Each side of a robot's elbow has a tapered roller bearing in a cast cheek. Something has to hold its outer ring in place. Measure from the cheek's outer face.

- Cheek: Ø62 bore, and a machined face of Ø140 round it.
- The bearing's outer ring lies 4 mm deep. A 0.5 mm shim on it sets the bearing. The ring pushes out with about 0.7 kN.
- The shaft's end washer, Ø41, turns inside and stands 3 mm out of the cheek.
- A separate plug with a grease nipple closes the middle. Its spigot is Ø55.08, 6.5 mm long, and is pressed in. A hollow in the spigot, Ø47 and 5.5 mm deep, makes room for the washer. Its head is Ø94 and lies flat on this part.
- Spatter and dust; cables may brush past, so nothing should stick out.
- Quantity: 20 a year.

The plug and the bearing fix the middle. A Ø55 bore grips the plug with 0.08 mm of press, and the plug's hollow spigot leaves 3 mm all round the turning washer and 3 mm over it. The spigot is Ø61.96 and 3.5 mm deep, so it presses on the ring through the shim.

The flange is 7 mm thick, a little more than the plug's spigot. The screws must clear the plug's Ø94 head. Countersunk M5 heads are 11.2 mm across, so on Ø116 they leave 5 mm to the plug and lie flush, where no cable can catch. Six of them carry 0.7 kN easily. At Ø138 the flange stays just inside the machined face.

6061 is light and turns quickly. The register is turned first, and the screw holes are drilled afterwards.

The part in CadQuery (millimetres):

```python
"""Elbow cap."""

import cadquery as cq

FIT = 0.04
SHIM = 0.5

FORK_OUT = 140
ELBOW_BEARING, ELBOW_BEARING_X = (35, 62, 18), 118
ELBOW_END = ELBOW_BEARING_X + ELBOW_BEARING[2]
ELBOW_CAP_BORE = 55

SCREW = 5
CLEARANCE = 5.5
GRIP = 7

bore = ELBOW_CAP_BORE / 2
spigot = (ELBOW_BEARING[1] - FIT) / 2
rim = 138 / 2
bottom = ELBOW_END + SHIM - FORK_OUT

# Half section (radius, z), chamfers included
profile = [
    (bore, bottom + 0.3),
    (bore + 0.3, bottom),
    (spigot - 0.5, bottom),
    (spigot, bottom + 0.5),
    (spigot, 0),
    (rim - 0.5, 0),
    (rim, 0.5),
    (rim, GRIP - 1.5),
    (rim - 1.5, GRIP),
    (bore + 0.5, GRIP),
    (bore, GRIP - 0.5),
]

result = (
    cq.Workplane("XZ")
    .polyline(profile)
    .close()
    .revolve(360, (0, 0, 0), (0, 1, 0))
    # Countersunk screw holes
    .faces(">Z")
    .workplane(origin=(0, 0, 0))
    .polarArray(116 / 2, 30, 360, 6)
    .cskHole(CLEARANCE, 2.24 * SCREW, 90)
)
```
